- Fixed half of one blade of a drone's V-tail; it carries a movable flap and the flap's servo.
- Datum: joiner axis at the root face, which meets the tail hub in a permanent joint.
- Root section: symmetrical aerofoil, 38 mm ahead to 125 mm aft, 13 mm thick. The panel reaches 378 mm out.
- Joiner: carbon tube, 6 mm outside and 4 mm inside, ending 189 mm out and 31.5 mm aft.
- Flap hinge: from 8 mm out and 81 mm aft to 332 mm out and 135 mm aft. Nose radius 3.5 falling to 2.1 mm; travel 20° each way. A 1.5 mm rod enters from the root.
- Servo: 23.5 x 17 x 8 mm, its shaft 26 mm along the hinge line and 42 mm ahead of it, under a removable cover of 42 x 30 x 1 mm.
- Lift 9 N, centred 162 mm out.
- Every gram here upsets the balance. Outdoors, in rain.
- 40 a year.

Mass counts most this far aft, so the panel is a sintered PA12 shell with a skin of only 0.77 mm. The root bending is small: 9 N x 162 mm = 1.46 N m. The joiner carries it at 1.46 N m / 17 mm³ = 86 MPa. It is bonded at the root rib and free in the others, so temperature can't strain the skin.

Two 0.9 mm ribs hold the aerofoil's shape, and a 1.2 mm rib at the root gives a face for the glue. The outermost 22 mm are solid, since the section is too thin to hollow.

- **Servo:** it lies flat, because its 8 mm fit into a section about 12 mm thick. It is glued into a frame with 0.1 mm of play on each side, and a recess holds the cover, with bosses for two tapping screws.
- **Flap:** the cove leaves a 0.6 mm gap. Solid bosses at both ends and a knuckle halfway carry the hinge rod, which would bow on a free length of 328 mm. The rod is bonded at the root, and in 25 K of cold the nylon shrinks 0.9 mm more than the carbon (340 mm x 0.00011 x 25). In a blind hole that ended where the rod does, the rod would be squeezed and bow. So the hole runs 2.5 mm past the rod's end, through the outer boss into the hollow behind it. Nothing stops the rod there, so it is bonded with 5 mm standing out of the root face.
- A 2.5 mm drain opens near the root.

CAD program (CadQuery, mm):

```python
"""Tail panel port.

x runs out along the panel, y aft, and z out of its upper face. The brief's datum lies at (48, 1256, 0).
"""

import math
import cadquery as cq

GLUE = 0.3  # play across a bonded or sliding seat in a sintered piece
FAR = 600  # a cut that goes right through
PILOT_22 = 1.7
SKIN = 0.8
TRAILING_EDGE = 0.9
RIB = 0.9
END_RIB = 1.2
FLAP_FROM, FLAP_TO, FLAP_NOSE = cq.Vector(56, 1337, 0), cq.Vector(380, 1391, 0), (3.5, 2.1)
FLAP_GAP = 0.6
HINGE_HOLE = 1.8
HINGE_BOSS = 7
KNUCKLE_D = 3.8
KNUCKLE_WIDTH = 3
FLAP_ROD_ENDS = (-13, 335)  # along the hinge line; the rod is bonded only at the root
END_FLOAT = 2.5  # room past the rod's free end, since nylon shrinks more than carbon in the cold
HORN_X = -4
PUSHROD_LENGTH = 42
SERVO_STATION, SERVO_DEPTH = 26, 5.6  # along the hinge line; its axis under the skin
MINI_SERVO, MINI_SERVO_NOSE = (17, 23.5, 8), 6  # case; from the spline to its front end
COVER_SIZE = (30, 42)
COVER_CENTRE = (4, 5.75)
COVER_SCREWS = [(7, -10.5), (7, 22)]
TAIL_ROOT_X = 48
TAIL_ROWS = [  # the rows before TAIL_ROOT_X belong to the tail hub
    (3, 1196, 0, 1364, 0, 24, -2),
    (16, 1207, 0, 1372, 0, 17, -0.8),
    (30, 1214, 0, 1377, 0, 13.8, 0),
    (TAIL_ROOT_X, 1218, 0, 1381, 0, 13, 0),
    (96, 1227, 0, 1386, 0, 12.5, 0),
    (187, 1252, 0, 1395, 0, 11.5, 0),
    (278, 1280, 0, 1405, 0, 10, 0),
    (343, 1312, 0, 1413, 0, 8.5, 0),
    (385, 1340, 0, 1420, 0, 7, 0),
    (409, 1367, 0, 1423, 0, 5, 0),
    (422, 1397, 0, 1425, 0, 2.8, 0),
    (426, 1416, 0, 1426, 0, 1.5, 0),
]
TAIL_STATIONS = [TAIL_ROOT_X, 90, 135, 180, 225, 265, 300, 330, 355, 375, 392, 404, 413, 419, 423, 426]
TAIL_HOLLOW_TO, TAIL_RIBS, TAIL_DRAINS = 404, (125, 230), [(51, 1329)]
TAIL_JOINER_D = 6
TAIL_JOINER_FROM = cq.Vector(18, 1251, 0)
TAIL_JOINER_LENGTH = 222
DRAIN_D = 2.5


def slab(x0, x1, y0, y1, z0, z1):
    return cq.Workplane(origin=(x0, y0, z0)).box(x1 - x0, y1 - y0, z1 - z0, centered=False)


def rod(start, end, d):
    way = end - start
    return cq.Workplane(obj=cq.Solid.makeCylinder(d / 2, way.Length, start, way))


def steps(first, last, count):
    return [first + (last - first) * k / (count - 1) for k in range(count)]


def row_at(rows, at):
    """The row at any station, on curves that pass through the given rows and never overshoot them."""
    rates = [[(v - u) / (b[0] - a[0]) for u, v in zip(a, b)] for a, b in zip(rows, rows[1:])]
    slopes = [rates[0], *([2 * p * q / (p + q) if p * q > 0 else 0 for p, q in zip(a, b)] for a, b in zip(rates, rates[1:])), rates[-1]]
    k = min(max(sum(row[0] <= at for row in rows) - 1, 0), len(rows) - 2)
    span = rows[k + 1][0] - rows[k][0]
    t = (at - rows[k][0]) / span
    return tuple((1 + 2 * t) * (1 - t) ** 2 * a + t * t * (3 - 2 * t) * b + span * t * (1 - t) * ((1 - t) * p - t * q)
                 for a, b, p, q in zip(rows[k], rows[k + 1], slopes[k], slopes[k + 1]))


def curve(points, ways=None):
    return cq.Edge.makeSpline(points, ways, parameters=list(range(len(points))), scale=False)


def foil_point(row, s, side, wall=0):
    """On a NACA four-digit aerofoil at the fraction s of its chord: side 1 is the top, -1 the underside; wall goes inward."""
    x, y0, z0, y1, z1, thick, camber = row

    def height(s):
        half = 5 * (0.2969 * math.sqrt(s) - 0.126 * s - 0.3516 * s**2 + 0.2843 * s**3 - 0.1036 * s**4)
        rise = camber / 100 * (y1 - y0) * (1 - ((s - 0.4) / (0.4 if s < 0.4 else 0.6)) ** 2)
        return z0 + s * (z1 - z0) + rise + side * (thick * half + TRAILING_EDGE / 2 * s)

    slope = (height(s + 1e-4) - height(s)) / (1e-4 * (y1 - y0))
    return cq.Vector(x, y0 + s * (y1 - y0), height(s) - side * wall * math.hypot(1, slope))


def foil(row, wall=0):
    """The outline of an aerofoil, or with a wall that of the room inside it."""
    if not wall:
        top, under = ([foil_point(row, r * r, side) for r in steps(0, 1, 9)] for side in (1, -1))
        nose = cq.Vector(0, 0, 5 * 0.2969 * row[5] / 8)
        ends = [(line[-1] - foil_point(row, (1 - 0.001 / 8) ** 2, side)) * 1000 for line, side in ((top, 1), (under, -1))]
        return cq.Wire.assembleEdges([
            curve(top, [nose, ends[0]]),
            cq.Edge.makeLine(top[-1], under[-1]),
            curve(under[::-1], [ends[1] * -1, nose]),
        ])

    def end_of_room(shut, clear):
        for _ in range(24):
            s = (shut + clear) / 2
            shut, clear = (shut, s) if foil_point(row, s, 1, wall).z - foil_point(row, s, -1, wall).z > 0.8 else (s, clear)
        return clear

    first, last = end_of_room(2 * wall / (row[3] - row[1]), 0.3), end_of_room(1, 0.3)
    top, under = ([foil_point(row, r * r, side, wall) for r in steps(math.sqrt(first), math.sqrt(last), 10)] for side in (1, -1))
    return cq.Wire.assembleEdges([
        curve(top),
        cq.Edge.makeLine(top[-1], under[-1]),
        curve(under[::-1]),
        cq.Edge.makeLine(under[0], top[0]),
    ])


def tail_row(x):
    return row_at(TAIL_ROWS, x)


def panel(rows, stations, wall=0):
    return cq.Workplane(obj=cq.Solid.makeLoft([foil(rows(x), wall) for x in stations]))


def rib(rows, x, thick, posts, flange):
    """A ring rib, with posts (y, width) where tubes and plugs pass."""
    row = rows(x)
    body = slab(x - thick / 2, x + thick / 2, row[1] - 5, row[3] + 5, row[2] - 40, row[2] + 40)
    return body.cut(rib_holes(rows, x, thick, posts, flange))


def rib_holes(rows, x, thick, posts, flange):
    section = cq.Face.makeFromWires(foil(rows(x), flange))
    outward, inward = (cq.Solid.extrudeLinear(section, cq.Vector(way, 0, 0)) for way in (thick, -thick))
    holes = cq.Workplane(obj=outward).union(cq.Workplane(obj=inward))
    for y, width in posts:
        holes = holes.cut(slab(x - 5, x + 5, y - width / 2, y + width / 2, -FAR, FAR))
    return holes


def along(start, end, x):
    """The point of the line from start to end at the station x."""
    return start + (end - start) * ((x - start.x) / (end.x - start.x))


def skin_drains(rows, places):
    """Holes through the underside of a wing or tail panel."""
    middles = [foil_point(rows(x), (y - rows(x)[1]) / (rows(x)[3] - rows(x)[1]), 0) for x, y in places]
    return [rod(middle, middle - cq.Vector(0, 0, 15), DRAIN_D) for middle in middles]


def hinge_plane(start, end):
    """x runs along a hinge line and y aft."""
    way = (end - start).normalized()
    return cq.Plane(start, way, way.cross(cq.Vector(0, 1, 0)))


def flap_shape(start, end, nose, grow, lip):
    """A control surface's round nose and all that lies behind it. grow widens it; lip starts its square part so many radii ahead of the hinge."""
    plane, length, sections = hinge_plane(start, end), (end - start).Length, []
    for station, radius in ((-grow, nose[0]), (length + grow, nose[1])):
        round_ = radius + grow
        ahead = -lip * round_ - max(grow - FLAP_GAP, 0) / 2
        high = math.sqrt(round_**2 - ahead**2)
        outline = [(ahead, high), (ahead, 25), (90, 25), (90, -25), (ahead, -25), (ahead, -high)]
        corners = [plane.toWorldCoords((station, aft, up)) for aft, up in outline]
        tip = plane.toWorldCoords((station, -round_, 0))
        sections.append(cq.Wire.assembleEdges([
            *(cq.Edge.makeLine(a, b) for a, b in zip(corners, corners[1:])),
            cq.Edge.makeThreePointArc(corners[-1], tip, corners[0]),
        ]))
    return cq.Workplane(obj=cq.Solid.makeLoft(sections, True))


def hinge_rod(start, end, ends, d):
    way = (end - start).normalized()
    return rod(start + way * ends[0], start + way * ends[1], d)


def servo_plane(rows, start, end):
    """Origin on the servo's spline, x along the hinge line, y to the hinge."""
    hinge = hinge_plane(start, end)
    spline = hinge.toWorldCoords((SERVO_STATION, -PUSHROD_LENGTH, 0))
    row = rows(spline.x)
    rise = foil_point(row, (spline.y - row[1]) / (row[3] - row[1]), 1).z - SERVO_DEPTH - spline.z
    tilt = -math.degrees(math.asin(rise / PUSHROD_LENGTH))
    return cq.Plane(
        cq.Location(hinge)
        * cq.Location((SERVO_STATION, 0, 0))
        * cq.Location((0, 0, 0), (1, 0, 0), tilt)
        * cq.Location((0, -PUSHROD_LENGTH, 0))
    )


def servo_bay(plane):
    """The frame that holds a wing servo, and what is cut out of it."""
    (width, length, height), (cover_w, cover_l), (cx, cy) = MINI_SERVO, COVER_SIZE, COVER_CENTRE
    front, rear, top = -MINI_SERVO_NOSE, length - MINI_SERVO_NOSE, height / 2
    body = (
        slab(-1, width + 1, front - 1, rear + 1, -top - 1, top)
        .union(cq.Workplane(origin=(cx, cy, top - 1)).box(cover_w + 2.4, cover_l + 2.4, 6, centered=(True, True, False)))
        .union(cq.Workplane(origin=(0, 0, top - 8)).pushPoints(COVER_SCREWS).box(6, 8, 8, centered=(True, True, False)))
    )
    cover = (
        cq.Workplane(origin=(cx, cy, top))
        .box(cover_w + 0.4, cover_l + 0.4, 8, centered=(True, True, False))
        .edges("|Z")
        .fillet(2.2)
    )
    cut = (
        slab(-0.1, width + 0.1, front - 0.1, rear + 0.1, -top, top)
        .union(slab(HORN_X - 1.5, 0, -5, 5, -top + 0.5, top))  # room for the arm
        .union(slab(-3, 0, rear - 8, rear - 2, -2.5, 2.5))  # the lead's way
        .union(cover)
        .union(cq.Workplane(origin=(0, 0, top)).pushPoints(COVER_SCREWS).circle(PILOT_22 / 2).extrude(-6.5))
    )
    place = cq.Location(plane)
    return cq.Workplane(obj=body.val().moved(place)), cq.Workplane(obj=cut.val().moved(place))


FLAP_SERVO = servo_plane(tail_row, FLAP_FROM, FLAP_TO)
TAIL_JOINER_TO = TAIL_JOINER_FROM + (FLAP_TO - FLAP_FROM).normalized() * TAIL_JOINER_LENGTH


def cove(start, end, nose, wall=0):
    return flap_shape(start, end, nose, FLAP_GAP + wall, lip=0.65)


def hinge_bosses(start, end):
    """Solid ends for the hinge rod, on both sides of each end of a control surface."""
    length = (end - start).Length
    return cq.Workplane(hinge_plane(start, end)).pushPoints([(0, 0), (length, 0)]).box(2 * HINGE_BOSS, 5, 30)


def knuckle(start, end, nose):
    """Reaches from the cove to the middle of the hinge rod."""
    hinge = hinge_plane(start, end)
    side = hinge.toWorldCoords(((end - start).Length / 2 - KNUCKLE_WIDTH / 2, 0, 0))
    r, reach = KNUCKLE_D / 2, sum(nose) / 2 + FLAP_GAP + SKIN / 4
    return (
        cq.Workplane(cq.Plane(side, hinge.yDir, hinge.xDir))
        .moveTo(0, -r)
        .threePointArc((r, 0), (0, r))
        .lineTo(-reach, r)
        .lineTo(-reach, -r)
        .close()
        .extrude(KNUCKLE_WIDTH)
    )


FLAP = (FLAP_FROM, FLAP_TO, FLAP_NOSE)


def tail_posts(x):
    return [(along(TAIL_JOINER_FROM, TAIL_JOINER_TO, x).y, TAIL_JOINER_D + 5), (along(FLAP_FROM, FLAP_TO, x).y, 9)]


def make_tail_panel_port():
    bay, bay_cut = servo_bay(FLAP_SERVO)
    way = (FLAP_TO - FLAP_FROM).normalized()
    room = (
        panel(tail_row, [TAIL_ROOT_X + END_RIB, *(x for x in TAIL_STATIONS[1:] if x <= TAIL_HOLLOW_TO)], SKIN - 0.03)
        .cut(cove(*FLAP, SKIN))
        .cut(hinge_bosses(*FLAP[:2]))
        .cut(bay)
    )
    for x in TAIL_RIBS:
        room = room.cut(rib(tail_row, x, RIB, tail_posts(x)[:1], 2.2))
    part = (
        panel(tail_row, TAIL_STATIONS)
        .cut(cove(*FLAP))
        .cut(room)
        .cut(bay_cut)
        .cut(rib_holes(tail_row, TAIL_ROOT_X, 2 * END_RIB, tail_posts(TAIL_ROOT_X), 2.2))
        .union(knuckle(*FLAP))
        .cut(rod(TAIL_JOINER_FROM, TAIL_JOINER_TO + way, TAIL_JOINER_D + GLUE))
        .cut(hinge_rod(*FLAP[:2], (FLAP_ROD_ENDS[0], FLAP_ROD_ENDS[1] + END_FLOAT), HINGE_HOLE))
    )
    for drain in skin_drains(tail_row, TAIL_DRAINS):
        part = part.cut(drain)
    return part


result = make_tail_panel_port()
```
